Twenty a year are needed of the link that carries an exoskeleton's knee drive and holds the adjustable lower shank. From the knee axis, x runs down the leg and z outward from the drive's hub face. The gear housing (84 mm body) bolts on at z = 8 with M3 screws on a 91 mm circle, ±22.5, ±65, ±112.5 and ±157.5° from x. A 35.8 × 12 mm bar slides at z = 14 to 26, clamped by M6 screws at x = 228 and 258. The calf cuff takes M5 screws at x = 148 and 212, y = ±8, at z = 8. A 54 × 56 mm circuit board (M2.5, 44 × 46 pitch) lies at x = 75, z = 34. The cover's rim, 66 mm round the axis and reaching x = 116, sits at z = 31. Four 2.9 mm tapping screws with heads 5.5 mm wide and 2.4 mm high hold the cover from below, at x = 34.4, y = ±55.1 and x = -26, y = ±55.8. The spacer of a harness clip screws in at x = 41, z = 34, 40 mm to the front of the axis, with an M4 stud 6 mm long. As the knee bends 120°, the thigh's bar passes 57 mm from the axis, up to z = 23, and from 69 mm outward up to z = 26. Loads: 60 N m about the knee, and 650 N up to 90 mm inboard.

The thigh's bar sets the shape. Wherever that bar sweeps, the part must stay within 57 mm of the axis below z = 23, yet the cover's rim lies outside that. So I make a tub of 54 mm radius with a 3 mm flange on top, whose underside at z = 28 passes over the bar. The heads of the cover's screws hang to z = 25.6 and reach 68 mm from the axis, so they pass 2.6 mm above the bar's lower step.

Below the tub the part becomes a channel 36 mm wide with a 6 mm floor and 4 mm rails, in which the lower bar slides with 0.1 mm a side. Windows in the floor save mass.

The weakest section is at the window near x = 125. The inboard load gives 650 × 90 / 507 = 115 MPa there, and the knee's torque adds about 19. That calls for 7075-T6, milled from the block in two set-ups and anodised.

Small bosses raise the board to z = 34, and two more hold M4 threads at the same height. The part is symmetrical about its middle, so one shape fits both legs.

The model, in build123d:

```python
"""Shank bar."""

from math import cos, radians, sin, sqrt
from types import SimpleNamespace
from build123d import *

BEARING_Z = 4


def drive_size(**given):
    d = SimpleNamespace(**given)
    d.cup_z = BEARING_Z + d.width
    d.spline_z = d.cup_z + d.cup_l
    d.face_z = d.spline_z + d.spline_w
    d.body, d.tie_circle, d.flange_circle, d.flange = d.spline + 14, d.spline + 8, d.spline + 21, d.spline + 30
    d.lead_r = d.stator / 2 - 6
    return d


LARGE = drive_size(name="Large", bore=50, outside=80, width=13, race=64, abutment=72, spline=70, spline_w=7.5, spline_circle=62, spline_screws=12, cup=51, cup_l=21.5,
                 boss=32, boss_bore=16, boss_circle=24, boss_screws=8, hub_circle=38, stator=68, rotor=44, plate_z=8, link_t=8, disc=96, board_x=74, board_z=25)
PLATE_T, SKIN_T = 6, 3  # a carrier plate at its ring, and where it only closes the cover
DRIVER = (54, 56)
DRIVER_HOLES = (44, 46)
LINK_END = 272
RAIL_WIDE = 46
SHANK_RAIL_TOP = 26
SLIDE_W = 36
SLIDE_Z = 14
CLAMP_X = 243
CLAMP_PITCH = 30
TUB_R, TUB_TOP = 54, 31
KNEE = SimpleNamespace(**{**vars(LARGE), "board_x": 75, "board_z": TUB_TOP + 3})
FOREARM_Z = -4
CLIP_BOSS_D = 9
KNEE_CLIP = (41, 40)
FOOT_PITCH = 16
CUFFS = dict(Thigh=SimpleNamespace(x=171, seat=8, spacer=6, half=82, corner=82, band=48, t=5, foot=96, strap_r=46, m=5, size="Thigh"),
             Shank=SimpleNamespace(x=180, seat=8, spacer=5, half=64, corner=64, band=22, t=6, foot=78, strap_r=34, m=5, size="Shank"),
             Upper=SimpleNamespace(x=122, seat=-LARGE.link_t, spacer=0, half=54, corner=44, band=44, t=4, foot=78, strap_r=22, m=4, size="Upper arm"),
             Forearm=SimpleNamespace(x=155, seat=FOREARM_Z, spacer=0, half=48, corner=34, band=44, t=4, foot=78, strap_r=22, m=4, size="Arm"))
BOSS_IN = 4.4
KNEE_POD = [(TUB_TOP, 66, 66, 116, 38), (60, 68, 65, 116, 33), (82, 66, 61, 112, 24), (95, 55, 54, 94, 24), (104, 38, 44, 68, 26), (108, 22, 33, 47, 26)]
PITCH = {2.5: 0.45, 3: 0.5, 4: 0.7, 5: 0.8, 6: 1, 10: 1.5}
CLEAR = {2.5: 2.9, 3: 3.4, 4: 4.5, 5: 5.5, 6: 6.6, 10: 10.5}
HANG, STAND = (Align.CENTER, Align.CENTER, Align.MAX), (Align.CENTER, Align.CENTER, Align.MIN)
CUT = Mode.SUBTRACT


def up(z, x=0, y=0):
    return Plane((x, y, z), (1, 0, 0), (0, 0, 1))


def down(z, x=0, y=0):
    return Plane((x, y, z), (1, 0, 0), (0, 0, -1))


def polar(r, angle):
    return r * cos(radians(angle)), r * sin(radians(angle))


def four(size, x=0, y=0):
    return [(x + a * size[0] / 2, y + b * size[1] / 2) for a in (-1, 1) for b in (-1, 1)]


def pair(pitch, x=0):
    return [(x - pitch / 2, 0), (x + pitch / 2, 0)]


def across(pitch, x=0):
    return [(x, -pitch / 2), (x, pitch / 2)]


def holes(face, spots, d, depth, sink=0):
    """Holes into the face, countersunk to the diameter sink."""
    with Locations(face), Locations(*spots):
        Cylinder(d / 2, depth, align=HANG, mode=CUT)
        if sink:
            Cone(d / 2, sink / 2, (sink - d) / 2, align=HANG, mode=CUT)


def blind_threads(face, spots, m, depth):
    """Tapped holes, drilled three pitches deeper."""
    holes(face, spots, m, depth)
    holes(face, spots, m - PITCH[m], depth + 3 * PITCH[m])


def bosses(face, spots, d, high):
    with Locations(face), Locations(*spots):
        Cylinder(d / 2, high, align=STAND)


def corners(sketch):
    """The vertices at which a sketch's outline has a kink."""
    ends = [(e @ t, e % t) for e in sketch.edges() for t in (0, 1)]
    ways = lambda v: [way for at, way in ends if (at - Vector(v)).length < 1e-4]
    return [v for v in sketch.vertices() if ways(v)[0].cross(ways(v)[1]).length > 0.02]


def egg(nose, half, reach, tail, side_r=260):
    """The outline of a drive's cover: round about the axis, with a tail along X."""
    a, b, ra, rb = half - nose, reach - tail, side_r - half, side_r - tail
    x = (ra ** 2 - rb ** 2 + b ** 2 - a ** 2) / (2 * (b - a))
    centre = Vector(x, -sqrt(ra ** 2 - (x - a) ** 2))
    p, m, q = (centre + (Vector(c, 0) - centre).normalized() * side_r for c in (b, (a + b) / 2, a))
    flip = lambda v: Vector(v.X, -v.Y)
    arcs = [(flip(p), (reach, 0), p), (p, m, q), (q, (-nose, 0), flip(q)), (flip(q), flip(m), flip(p))]
    return Wire([Edge.make_three_point_arc(*arc) for arc in arcs])


def rim_spots(rows, angles):
    """Places for screws just inside the rim of a pod, on both sides."""
    rim = egg(*(size - BOSS_IN for size in rows[0][1:]))
    hits = [rim.closest_points(Edge.make_line((0, 0), polar(200, angle)))[0] for angle in angles]
    return [(round(p.X, 1), round(way * p.Y, 1)) for p in hits for way in (-1, 1)]


SHANK_COVER_SCREWS = rim_spots(KNEE_POD, (58, 115))


def flange_spots(d):
    """One pair is out of step, so that the gear housing goes on one way only."""
    return [polar(d.flange_circle / 2, way * angle) for angle in (22.5, 65, 112.5, 157.5) for way in (1, -1)]


def drive_seat(d, deeper=0):
    """Bore and threads for a gear housing, and the threads for its driver."""
    holes(down(d.plate_z - deeper), [(0, 0)], d.body, 30)
    blind_threads(down(d.plate_z - deeper), flange_spots(d), 3, PLATE_T)
    blind_threads(up(d.board_z - deeper), four(DRIVER_HOLES, d.board_x), 2.5, 5.5)


def cuff_spots(cuff, x=None):
    return four((cuff.foot - 14, FOOT_PITCH), cuff.x if x is None else x)


z, flange_z, tail = LARGE.plate_z, TUB_TOP - SKIN_T, KNEE_POD[0][3]
clips = across(2 * KNEE_CLIP[1], KNEE_CLIP[0])  # the front one takes the spacer of the harness's clip
with BuildPart() as bar:
    with BuildSketch(up(z)) as tub:
        Circle(TUB_R)
        edge = [(0, DRIVER[1] / 2), (tail - 14, DRIVER[1] / 2), (tail + 6, RAIL_WIDE / 2 - 1), (LINK_END, RAIL_WIDE / 2 - 1)]
        Polygon(*[(x, -y) for x, y in edge], *edge[::-1], align=None)
        fillet([v for v in corners(tub.sketch_local) if v.X < LINK_END - 1], 9)
    extrude(amount=flange_z - z)
    with Locations(up(SHANK_RAIL_TOP, tail + 4 + LINK_END / 2)):
        Box(LINK_END, 2 * RAIL_WIDE, 20, align=STAND, mode=CUT)
    with BuildSketch(up(flange_z)):
        add(Face(egg(*KNEE_POD[0][1:])))
    extrude(amount=SKIN_T)
    holes(up(TUB_TOP), [(0, 0)], 2 * TUB_R - 5, TUB_TOP - SLIDE_Z)
    with BuildSketch(up(SLIDE_Z)):
        with Locations((LINK_END, 0)):
            Rectangle(2 * LINK_END, SLIDE_W)
        with Locations((KNEE.board_x, 0)):
            RectangleRounded(DRIVER_HOLES[0] - 9, DRIVER[1] - 7, 6.5)
    extrude(amount=TUB_TOP, mode=CUT)
    with BuildSketch(up(z)):  # windows
        with Locations(*pair(40, 97)):
            RectangleRounded(34, SLIDE_W - 8, 7)
        with Locations((CUFFS["Shank"].x, 0)):
            RectangleRounded(48, SLIDE_W - 12, 7)
    extrude(amount=PLATE_T, mode=CUT)
    bosses(up(TUB_TOP), four(DRIVER_HOLES, KNEE.board_x), 5.5, KNEE.board_z - TUB_TOP)
    bosses(up(TUB_TOP), clips, CLIP_BOSS_D, KNEE.board_z - TUB_TOP)
    holes(up(KNEE.board_z), clips, 4, KNEE.board_z - flange_z)
    drive_seat(KNEE)
    holes(down(z), pair(CLAMP_PITCH, CLAMP_X), CLEAR[6], PLATE_T)
    holes(down(z), cuff_spots(CUFFS["Shank"]), 5, PLATE_T)
    holes(up(TUB_TOP), SHANK_COVER_SCREWS, CLEAR[3], SKIN_T)

result = bar.part
```
